A sliding pedal tray hangs from two rails and must not touch the floor. Stiffen it from below, and lead its load to the guides. Measure forward from the rear guide blocks' centres, and sideways from the middle.

The tray is 5 mm steel, ±220 wide, its front edge 457 forward. Its underside is flat from 59 to 392 forward, 63 above the floor; ahead of that it falls by 4°, and behind it bends up into a back wall. Keep 40 clear of the floor, screw heads included.

Two spacers stand on your part, level with the tray's underside, centred at ±268, 44 wide, from −28 to 108. Above each, two guide blocks at 0 and 80 have four M5 threads at ±16, ±18. The drive nut's M5 threads are at −321 and −297, 80 forward.

Side-wall bolts, M5, come up at ±213 and 185, 263, 317 and 365. Screw heads at ±213, 81 and 133, and a lead at −213, 240, need 11 mm holes. Pedal screws fill the middle out to ±180.

A person of 800 N may stand on the front edge. 60 a year.

The pedal screws need the middle free, so the rib is a U: two legs from 188 to 224 mm out, joined by a 22 mm bar in front. At the rear the legs widen into ears that pass beyond the tray and carry the spacers. A tongue on the left holds the drive nut.

It is laser-cut from 15 mm S235, which leaves 48 mm to the floor, or 43 mm under the M5 screw heads, and stitch-welded under the tray. The 5.5 and 6 mm holes are too narrow for a clean laser cut in 15 mm, so they are drilled. M5 screws pass up through ears and spacers into the guide blocks.

The weakest section is at the 11 mm hole 133 mm forward, where each leg keeps 25 mm of width. There 800 N × 324 mm = 259 N m gives 138 MPa in the two legs alone. With the whole person on one side that would be too much, but the welded tray works with the leg: leg and half the tray together see about 104 MPa.

The side walls' bolts bear on the rib, so they clamp through tray and rib together. Edges are broken, and the steel is powder coated.

The part in build123d (millimetres):

```python
"""Tray rib. Welded under the tray, it leads a person's weight to two guide blocks on each side, so that nothing need touch the floor. Forward is -Y, the rear guide blocks' centres lie at y = -95, and the floor is z = 0."""

from build123d import *

def both(half):
    return half + [(-c[0], *c[1:]) for c in half[::-1] if c[0]]


def grid(us, vs):
    return [(u, v) for u in us for v in vs]


def four(du, dv, u=0, v=0):
    return grid((u - du, u + du), (v - dv, v + dv))


CLEARANCE = {2: 2.4, 2.5: 2.9, 3: 3.4, 4: 4.5, 5: 5.5, 6: 6.6, 8: 9, 10: 11}
RAIL_BLOCK = (44, 77, 30)
BLOCK_HOLES = (16, 18)
TRAY_Z = 63
TRAY_T = 5
TRAY_HALF = 220
TRAY_REAR = -143
TRAY_BACK = TRAY_REAR - TRAY_T
TRAY_RAIL_X = 268
TRAY_BLOCK_YS = (-175, -95)
TRAY_SCREW_X = -309
TRAY_RIB_T = 15
TRAY_RIB_XS = (188, 224)
TRAY_RIB_YS = (-478, -456)
TRAY_NUT_Y = TRAY_BLOCK_YS[0]
RISER_END = 28
WALL_T = 14
WALL_BOLT_YS = (-460, -412, -358, -280)
CORNER_SCREW_YS = (-228, -176)
PADDLE_Y = -355
PADDLE_SWITCH = (PADDLE_Y + 20, 102)
CUT = Mode.SUBTRACT
X, Y, Z = Vector(1, 0, 0), Vector(0, 1, 0), Vector(0, 0, 1)
ACROSS = {"x": (Plane.YZ, 1), "y": (Plane.XZ, -1), "z": (Plane.XY, 1)}


def outline(corners, inset=0):
    with BuildSketch() as s:
        turning = sum(a[0] * b[1] - b[0] * a[1] for a, b in zip(corners, corners[1:] + corners[:1]))
        Polygon(*[c[:2] for c in corners[:: 1 if turning > 0 else -1]], align=None)
        for u, v, *radius in corners:
            if radius:
                fillet(s.vertices().sort_by_distance((u, v, 0))[0], radius[0])
        if inset:
            offset(amount=-inset)
    return s.sketch


def pane(u0, u1, v0, v1, radius=0):
    return outline([(u, v, radius) if radius else (u, v) for u, v in ((u0, v0), (u1, v0), (u1, v1), (u0, v1))])


def discs(points, d):
    with BuildSketch() as s:
        with Locations(*points):
            Circle(d / 2)
    return s.sketch


def across(axis, sketch, at):
    plane, sign = ACROSS[axis[-1]]
    return plane.offset(sign * at) * sketch


def prism(axis, sketch, a, b, mode=Mode.ADD):
    return extrude(across(axis, sketch, a), abs(b - a), dir={"x": X, "y": Y, "z": Z}[axis[-1]] * (b - a), mode=mode)


def block(x0, x1, y0, y1, z0, z1, radius=0, mode=Mode.ADD):
    return prism("z", pane(x0, x1, y0, y1, radius), z0, z1, mode)


def holes(axis, points, d, a, b):
    return prism(axis, discs(points, d), a, b, CUT)


TRAY_BLOCK_SCREWS = [p for at in grid((-TRAY_RAIL_X, TRAY_RAIL_X), TRAY_BLOCK_YS) for p in four(*BLOCK_HOLES, *at)]
TRAY_NUT_SCREWS = [(TRAY_SCREW_X + dx, TRAY_NUT_Y) for dx in (-12, 12)]
WALL_X = TRAY_HALF - WALL_T / 2
TRAY_RIB_Z = TRAY_Z - TRAY_RIB_T
WALL_BOLTS, CORNER_SCREWS, PADDLE_WAY = grid((-WALL_X, WALL_X), WALL_BOLT_YS), grid((-WALL_X, WALL_X), CORNER_SCREW_YS), (-WALL_X, PADDLE_SWITCH[0])
RISER_YS = (TRAY_BLOCK_YS[0] - RISER_END, TRAY_BLOCK_YS[1] + RISER_END)

(inner, outer), (front, bar), (a, b), ear = TRAY_RIB_XS, TRAY_RIB_YS, RISER_YS, TRAY_RAIL_X + RAIL_BLOCK[0] / 2
with BuildPart() as p:
    prism("z", outline(both([(outer, front, 8), (outer, a - 8, 8), (ear, a, 8), (ear, b, 8), (outer + 12, b, 8), (inner, TRAY_BACK - 12, 8), (inner, bar, 8)])), TRAY_RIB_Z, TRAY_Z)
    block(TRAY_SCREW_X - 22, 10 - ear, TRAY_NUT_Y - 14, TRAY_NUT_Y + 14, TRAY_RIB_Z, TRAY_Z, 8)
    holes("z", TRAY_BLOCK_SCREWS + TRAY_NUT_SCREWS, CLEARANCE[5], TRAY_RIB_Z, TRAY_Z)
    holes("z", WALL_BOLTS, 6, TRAY_RIB_Z, TRAY_Z)
    holes("z", CORNER_SCREWS + [PADDLE_WAY], 11, TRAY_RIB_Z, TRAY_Z)

result = p.part
```
